Two circuit boards in a foam survey aeroplane need a common carrier that slides out sideways for service.

Measured from the middle of the carrier's front edge, Y aft:
- Power board, 68 × 44 mm, centred at Y 29. It stands on 5 mm spacers, with M3 screws at X ±30, Y 11 and 47. The screws go into pronged blind nuts with 4 mm barrels.
- Autopilot, 78 mm across and 56 mm fore and aft, centred at Y 83 on a 44 mm square damping pad.
- One M3 screw from above, at Y 118, holds the carrier to a fixed nut.
- The front edge is held in a foam rail with a slot for a 3 mm sheet. It takes the push and pull of the battery plug on the power board.
- The hatch it passes through is 128 mm long. The bay leaves 86 mm of width.

Keep it light and electrically insulating. Output is 4,000 a year.

A flat sheet is enough here, because the rail and one screw do the holding. I use 3 mm plywood, laser-cut: it is light, insulates, and grips the prongs of the blind nuts.

The length follows from the boards. The power board ends at 51 mm and the autopilot runs from 55 to 111, and the screw's head needs room behind that. The tray is therefore 124 mm long, which leaves 4 mm in the hatch. Its width of 78 mm is that of the autopilot. The corners are rounded by 3 mm so that they find the rail's slot without cutting the foam.

Four 4 mm holes take the barrels of the nuts. The single fixing hole is also 4 mm, which gives an M3 screw half a millimetre each way to find its nut. A slot of 46 × 22 mm lies under the power board.

CAD program (FreeCAD, mm):

```python
"""Radio tray. y runs aft from the aeroplane's nose, so the tray's front edge lies at y = 269; its underside is at z = 0."""

import FreeCAD as App
import Part
from FreeCAD import Vector

LEFT, RIGHT = 1, -1
SIDES = (LEFT, RIGHT)
PLY = 3
M3_CLEAR = 3.4
GRIP_Y = 387
RADIO_TRAY = ((269, 39), (393, 39))
LUGS = (((27.5, 197), 0), ((-27.5, 197), 180), ((0, GRIP_Y), 180))  # fixing screws as ((x, y), angle); only the third one's place is used here, for this tray's screw
TNUT_BARREL = 4
POWER_HOLES = (60, 36)
POWER_Y = 298


def tray_outline(stations, more=0):
    (y0, b0), *middle, (y1, b1) = stations
    edge = [(b0 + more, y0 - more), *((b + more, y) for y, b in middle), (b1 + more, y1 + more)]
    return edge + [(-x, y) for x, y in reversed(edge)]


def slot_overall(x, y, length, width, height):
    r = width / 2
    c = length / 2 - r
    wire = Part.Wire([
        Part.LineSegment(Vector(x - c, y - r, 0), Vector(x + c, y - r, 0)).toShape(),
        Part.Arc(Vector(x + c, y - r, 0), Vector(x + c + r, y, 0), Vector(x + c, y + r, 0)).toShape(),
        Part.LineSegment(Vector(x + c, y + r, 0), Vector(x - c, y + r, 0)).toShape(),
        Part.Arc(Vector(x - c, y + r, 0), Vector(x - c - r, y, 0), Vector(x - c, y - r, 0)).toShape(),
    ])
    return Part.Face(wire).extrude(Vector(0, 0, height))


POWER_POSTS = [(u * POWER_HOLES[0] / 2, POWER_Y + v * POWER_HOLES[1] / 2) for u in SIDES for v in SIDES]

plan = [Vector(x, y, 0) for x, y in tray_outline(RADIO_TRAY)]
tray = Part.Face(Part.makePolygon(plan + plan[:1])).extrude(Vector(0, 0, PLY))
tray = tray.makeFillet(3, [e for e in tray.Edges if e.BoundBox.ZLength > PLY / 2])

cuts = [slot_overall(0, POWER_Y, 46, 22, PLY)]
cuts.append(Part.makeCylinder(M3_CLEAR / 2 + 0.3, PLY, Vector(*LUGS[2][0], 0)))
for x, y in POWER_POSTS:
    cuts.append(Part.makeCylinder(TNUT_BARREL / 2, PLY, Vector(x, y, 0)))
tray = tray.cut(cuts)

result = tray
Part.show(result)
```
